A router's bed stands on a box leg at each of its four corners, and each leg has two of these side walls. We need 960 a year.

Datum: the leg's lower inner corner, with x toward the bed's end and z up. The underside of the bed's tubes, 150 mm wide, is at z = 300, and the bed ends at x = 490. The walls' outer faces are flush with the tube. Between the walls stand a 6 mm back plate at x = 0 to 6 and a 12 mm foot plate at x = 6 to 197, with the levelling foot at x = 102. A plate will close the leg's outer side. A tie tube, 50 mm wide and 100 high, is welded square onto the wall that faces the machine's middle, centred at x = 102, z = 150.

An operator stands at the bed's end, so keep the leg within x = 250 at the floor. If the machine rocks onto two diagonal feet, one leg carries up to 9.5 kN. Everything is welded and painted.

The foot stands well inside the bed's end, yet the end corner needs support. So the wall is 205 mm wide at the floor, just past the foot plate, and widens to the full 490 under the tube. The outer edge runs straight between the two, 285 out over 300 up, which leaves the toe room and gives the closing plate a flat line to lie on.

Laser-cut S235 plate, 6 mm thick, welds readily to the tube and foot plate. Strength is no issue: 9500 N over two walls of 6 x 205 mm is 4 MPa.

There are no holes, bends or marked faces. One blank therefore serves as the left or right wall of all four legs, and the welder cannot pick the wrong hand.

CAD program (OpenSCAD, mm):

```openscad
// Leg cheek. It lies flat: x points to the bed's end, y is the height (the leg's z), and the thickness is along z.

$fn = 96;

BED_L = 3600;
LEG_H = 300;
LEG_IN = 1310;
LEG_OUT = 1515;
LEG_T = 6;

module cheek() {
    linear_extrude(height = LEG_T)
        polygon([
            [0, 0],
            [LEG_OUT - LEG_IN, 0],
            [BED_L / 2 - LEG_IN, LEG_H],
            [0, LEG_H]
        ]);
}

cheek();
```
